The computer of a field rover sits in a sealed plastic box, and its heat must leave through the back wall. One plate carries all the units and passes that heat on. Positions are from the box's centre, y up.

- Box: 258 mm square inside, with 20 mm pillars at (±122, ±122). M6 screws at (±90, ±90).
- Cable glands in the back wall: four columns from x = −54 to 54, rows at y = −9 and 23. Each needs 15 mm round its centre.
- A metal heat bridge, 90 by 60, touches the back at (0, −70). Heat is 41 W in all.
- M4 screws: computer (±62, −72), drive (−100, ±57), receiver (50, 44) and (50, 112).
- Circuit board: M3 standoffs at (−72, 48), (8, 48), (−72, 108) and (8, 108).
- The computer's foot, 110 by 84, is centred at (0, −72).

Heat comes first, so the plate is aluminium. The computer's foot covers the whole bridge, and heat crosses the 6 mm thickness almost directly: 41 × 0.006 / (167 × 0.0054) = 0.3 K.

Six millimetres also holds threads, so no nuts are needed behind the plate. It is laser-cut 6061, then drilled and tapped M4 and M3 in a jig. The fixing holes are 6.6 mm.

A window of 140 by 64 mm frees all eight glands at once, with 16 mm round the outer centres, so cables can be changed with the plate in place. It ends at y = −25, well above the bridge.

The plate is 244 mm square, which leaves 7 mm to each wall. Its corners are cut off by 26 mm and clear the pillars by 8 mm.

CAD program (OpenSCAD, mm):

```openscad
// Computer plate.

$fn = 96;

SIDE_BOX_BOLT = 90;
GEAR_PLATE_T = 6;
GLAND_COLUMNS = [-54, -18, 18, 54];  // glands in the back wall
GLAND_ROWS = [-9, 23];
BOARD_AT = [-32, 78];
BOARD_HOLES = [for (a = [-1, 1], b = [-1, 1]) [a * 40, b * 30]];
COMPUTING = [  // length, at, turn
    [110, [0, -72], 0],    // Computer
    [100, [-100, 0], 90],  // Data drive
    [54, [50, 78], 90],    // Satellite receiver
];
EAR = 7;
CLEAR_6 = 6.6;
eps = 0.01;

STANDOFFS = [for (q = BOARD_HOLES) BOARD_AT + q];

// The two screws of a bought unit.
function ears(length, at, turn) =
    [for (s = [-1, 1]) at + s * (length / 2 + EAR) * [cos(turn), sin(turn)]];

module rounded(corners, radius) {
    offset(r = radius) offset(delta = -radius) polygon(corners);
}

module oblong(xs, ys, radius) {
    rounded([[xs[0], ys[0]], [xs[1], ys[0]], [xs[1], ys[1]], [xs[0], ys[1]]], radius);
}

// Round holes in a sketch.
module circles(points, d) {
    for (q = points) translate(q) circle(d = d);
}

module gland_window() {
    oblong([GLAND_COLUMNS[0] - 16, GLAND_COLUMNS[3] + 16],
           [GLAND_ROWS[0] - 16, GLAND_ROWS[1] + 16], 10);
}

linear_extrude(height = GEAR_PLATE_T, center = true)
    difference() {
        rounded([[122, 96], [96, 122], [-96, 122], [-122, 96],
                 [-122, -96], [-96, -122], [96, -122], [122, -96]], 2);
        circles([for (a = [-1, 1], b = [-1, 1]) [a * SIDE_BOX_BOLT, b * SIDE_BOX_BOLT]], CLEAR_6);
        for (unit = COMPUTING) circles(ears(unit[0], unit[1], unit[2]), 4);
        gland_window();
        circles(STANDOFFS, 3);
    }
```
